One leg of a robot's wrist fork is an open belt case. It needs a cover that keeps out scale and spray (IP65) and also holds the outer bearing of a belt shaft.

Origin: that shaft's axis, on the cover's joint face; x along the leg, heights outward.

- The case's flat rim runs from x = −303 to 81 and is up to 171 mm wide and 16 mm broad. A rubber gasket lies on it.
- M6 threads at (60, ±41), (−20, ±72.5), (−115, ±76), (−215, ±65) and (−293, ±27). Dowels of 6 mm at (25, 68) and (−70, −74.5), reaching up to 12 mm into the cover.
- Bearing 20 × 42 × 12 mm at the origin, heights 29 to 41, loaded with about 1 kN by the belt.
- Pulleys of 60 mm at x = 0 and −250, up to 28 high. A 72 mm roller near (−131, 28), its screw up to 38.
- The wrist works between press tools and must not catch.
- 400 a year.

A pressed sheet cover would seal, but could not hold a bearing on its axis. I cast it in A356 as a dish with a boss inside; sand suits 400 a year.

The dish is 47 mm high with a 5 mm roof, which clears the roller's screw. Above a 7 mm lip the flanks lean in by 27° and run into the roof with a 20 mm radius, so it slides off an obstacle.

The boss is bored for the bearing from 30 mm up, 0.02 mm under size to hold its outer ring. A relief above it leaves 3.5 mm of roof. The gasket lets the cover float, so the two dowels locate it. Their holes and the bearing seat are machined in the same setting as the joint face.

The ten screws sit in milled wells, 12 mm wide and open to the outside, with 9 mm of metal under each head. Short screws then do, and no head stands out past the lip.

The wells come near the dish's inside: a plain wall would keep only 1.3 mm at (−20, ±72.5), and nowhere more than 2.2 mm. A sand casting can be out by 1 mm, so a well might break through and let spray in. A round pad about each screw's axis therefore backs the well from inside. It is 22 mm across at the roof and runs down to the joint face with 2° of draft, so that the pattern still draws. That leaves at least 3.8 mm, and clears the roller by about 4 mm.

The part in build123d (millimetres):

```python
"""Belt cover."""

import math
from collections import namedtuple
from functools import cache
from build123d import *

STOCK = 3  # default height of a face cut; this casting has COVER_STOCK left on it for machining
LEAD = 0.8  # lead-in chamfer of seats, spigots and shaft ends
RING_FIT = 0.02  # the seats of pressed outer rings are this much under size (N7)


def up(z, x=0, y=0):
    return Plane((x, y, z), (1, 0, 0), (0, 0, 1))


def down(z, x=0, y=0):
    return Plane((x, y, z), (1, 0, 0), (0, 0, -1))


def corners_of(x, y):
    return [(x, y), (-x, y), (-x, -y), (x, -y)]


CLEARANCE = {3: 3.4, 4: 4.5, 5: 5.5, 6: 6.6, 8: 9, 10: 11, 12: 13.5, 16: 17.5, 20: 22, 24: 26}  # ISO 273
HEAD = {3: 5.5, 4: 7, 5: 8.5, 6: 10, 8: 13, 10: 16, 12: 18, 16: 24, 20: 30}  # ISO 4762
SUBTRACT = Mode.SUBTRACT
Holes = namedtuple("Holes", "plane spots d depth pitch sink through reamed", defaults=(0, None, False, False))
Cut = namedtuple("Cut", "name plane width length radius height band fit")


def clear(plane, spots, size, depth, sink=0):
    return Holes(plane, spots, CLEARANCE[size], depth, sink=(HEAD[size] + 1, sink) if sink else None, through=True)


def faced(name, plane, diameter, inner=0, height=STOCK):
    """A round machined face, with metal outside the inner diameter."""
    return Cut(name, plane, diameter, diameter, diameter / 2, height, (diameter - inner) / 2, False)


def seat(name, mouth, diameter, depth, inner=0):
    """A fitting bore with a lead-in, opened from the inner diameter."""
    return Cut(name, mouth.offset(-depth), diameter, diameter, diameter / 2, depth, (diameter - inner) / 2, True)


def pocket(name, floor, width, length, radius, height=STOCK, band=0):
    return Cut(name, floor, width, length, radius, height, band or min(width, length) / 2, False)


def outline(corners, plane=Plane.XY):
    """A face through corners (x, y) or (x, y, radius)."""
    points, ends, edges = [Vector(*c[:2]) for c in corners], [], []
    for k, (corner, here) in enumerate(zip(corners, points)):
        radius = corner[2] if len(corner) > 2 else 0
        before, after = (points[k - 1] - here).normalized(), (points[(k + 1) % len(points)] - here).normalized()
        half = math.radians(before.get_angle(after)) / 2
        reach, rise = radius / math.tan(half), radius / math.sin(half) - radius
        ends.append((here + before * reach, here + (before + after).normalized() * rise, here + after * reach) if radius else (here,))
    for arc, following in zip(ends, ends[1:] + ends[:1]):
        if len(arc) == 3:
            edges.append(Edge.make_three_point_arc(*arc))
        if (following[0] - arc[-1]).length > 1e-4:
            edges.append(Edge.make_line(arc[-1], following[0]))
    return plane.location * Face(Wire(edges))


def oblong(width, length, radius=0, x=0, y=0):
    return [(x + u, y + v, radius) for u, v in corners_of(width / 2, length / 2)]


def shrunk(corners, inset):
    """A convex outline with round corners, moved inward."""
    points, moved = [Vector(*c[:2]) for c in corners], []
    for k, (corner, here) in enumerate(zip(corners, points)):
        before, after = (points[k - 1] - here).normalized(), (points[(k + 1) % len(points)] - here).normalized()
        x, y, _ = here + (before + after) * (inset / before.cross(after).length)
        moved.append((x, y, corner[2] - inset))
    return moved


def slab(corners, plane, height, mode=Mode.ADD, draft=0, edge=0):
    """An outline extruded from a plane, with draft and a radius round its far face."""
    face = outline(corners, plane)
    face = face if face.normal_at().dot(plane.z_dir) > 0 else -face
    solid = Solid.extrude_taper(face, plane.z_dir * height, draft) if draft else Solid.extrude(face, plane.z_dir * height)
    if edge:
        solid = solid.fillet(edge, solid.faces().sort_by(Axis(plane.origin, plane.z_dir))[-1].edges())
    return add(solid, mode=mode)


def spun(corners, plane=Plane.XY, mode=Mode.ADD):
    """A (radius, height) outline revolved about the plane's normal."""
    return revolve(outline(corners, Plane(plane.origin, plane.x_dir, -plane.y_dir)), Axis(plane.origin, plane.z_dir), mode=mode)


def boss(plane, diameter, height, mode=Mode.ADD, draft=0, edge=0, bore=0):
    top = diameter / 2 - height * math.tan(math.radians(draft))
    return spun([(bore / 2, 0), (diameter / 2, 0), (top, height, edge), (bore / 2, height)], plane, mode)


def drill(*groups):
    """Cuts groups of holes. A thread is drawn at its major diameter, over three pitches of core hole."""
    tools = []
    for h in groups:
        radius, core = h.d / 2, round(h.d - h.pitch + 0.01, 1) / 2
        mouth = [(h.sink[0] / 2, 0), (h.sink[0] / 2, -h.sink[1]), (radius, -h.sink[1])] if h.sink else [(radius, 0)]
        floor = h.depth + 3 * h.pitch
        tip = [(0, -h.depth)] if h.through else [(core, -h.depth), (core, -floor)] * bool(h.pitch) + [(0, -floor - 0.6 * core)]
        tool = Solid.revolve(outline([(0, 0), *mouth, (radius, -h.depth), *tip], Plane.XZ), 360, Axis.Z)
        tools += [h.plane.location * Pos(*spot) * tool for spot in h.spots]
    if tools:
        add(tools, mode=SUBTRACT)


def machine(*cuts):
    for c in cuts:
        if c.fit:
            spun([(0, 0), (c.radius, 0), (c.radius, c.height - LEAD), (c.radius + LEAD, c.height), (0, c.height)], c.plane, SUBTRACT)
        elif c.width == c.length == 2 * c.radius:
            boss(c.plane, c.width, c.height, SUBTRACT)
        else:
            slab(oblong(c.width, c.length, c.radius), c.plane, c.height, SUBTRACT)


COVER_HEIGHT, COVER_LIP, COVER_SLOPE, COVER_EDGE, COVER_ROOF, COVER_BOSS, COVER_WELL, COVER_STOCK = 47, 7, 27, 20, 42, 30, 9, 2
END_FLOAT = 0.2


def belt_case(inset):
    """The outline of the belt case, moved inward by the inset: round about the belt shaft's axis, widest at the roller, and drawn in toward the other end."""
    half = [(81, 78, 80), (-165, 87, 300), (-303, 50, 44)]
    return shrunk(half + [(x, -z, r) for x, z, r in reversed(half)], inset)


COVER, COVER_RIM, WELL_WIDTH, WELL_PAD = belt_case(0), 16, 12, 22  # round pads inside the dish back the screw wells
COVER_SCREWS = [(x, side * z, side * way) for side in (1, -1) for x, z, way in ((60, 41, 35), (-20, 72.5, 90), (-115, 76, 90), (-215, 65, 105), (-293, 27, 160))]  # place, and the way to the edge
COVER_SPOTS = [screw[:2] for screw in COVER_SCREWS]
COVER_DOWEL, COVER_DOWELS = 6, [(25, 68), (-70, -74.5)]  # reamed with the bearing seats, they keep the cover's bearing on the belt shaft's axis
COVER_CUTS = [faced("bearing face", down(COVER_BOSS), 62, 0, COVER_STOCK), seat("bearing seat", down(COVER_BOSS), 42 - RING_FIT, 11 + END_FLOAT), faced("relief", down(COVER_BOSS + 13.5), 34, 0, 2.5)]
COVER_WELLS = [pocket("screw well", Plane(Pos(x, z, COVER_WELL) * Rot(0, 0, way) * Pos(WELL_WIDTH / 2, 0)), 2 * WELL_WIDTH, WELL_WIDTH, WELL_WIDTH / 2, 27) for x, z, way in COVER_SCREWS]
COVER_HOLES = clear(up(COVER_WELL), COVER_SPOTS, 6, COVER_WELL)
COVER_DOWEL_HOLES = Holes(down(0), [(x, -z) for x, z in COVER_DOWELS], COVER_DOWEL, 12, reamed=True)


def cover_room():
    with BuildPart() as room:
        loft([outline(belt_case(COVER_RIM + inset), up(z)) for inset, z in ((0, -COVER_STOCK), (1.5, COVER_BOSS - 1), (15, COVER_ROOF))], ruled=True)
        for x, y in COVER_SPOTS:
            boss(down(COVER_ROOF, x, y), WELL_PAD, COVER_ROOF + COVER_STOCK + 1, SUBTRACT, draft=2)
    return room.part


@cache
def cover_casting():
    """A dish with sloping flanks over the belt, and a boss for the belt shaft's outer bearing."""
    with BuildPart() as casting:
        slab(COVER, up(-COVER_STOCK), COVER_STOCK + COVER_LIP, draft=2)
        slab(belt_case((COVER_STOCK + COVER_LIP) * math.tan(math.radians(2))), up(COVER_LIP), COVER_HEIGHT - COVER_LIP, draft=COVER_SLOPE, edge=COVER_EDGE)
        add(cover_room(), mode=SUBTRACT)
        boss(down(COVER_ROOF), 58, COVER_ROOF - COVER_BOSS + COVER_STOCK, draft=5, bore=34)
    return casting.part


with BuildPart() as cover:
    add(cover_casting())
    split(bisect_by=Plane.XY)
    machine(*COVER_CUTS, *COVER_WELLS)
    drill(COVER_HOLES, COVER_DOWEL_HOLES)

result = cover.part
```
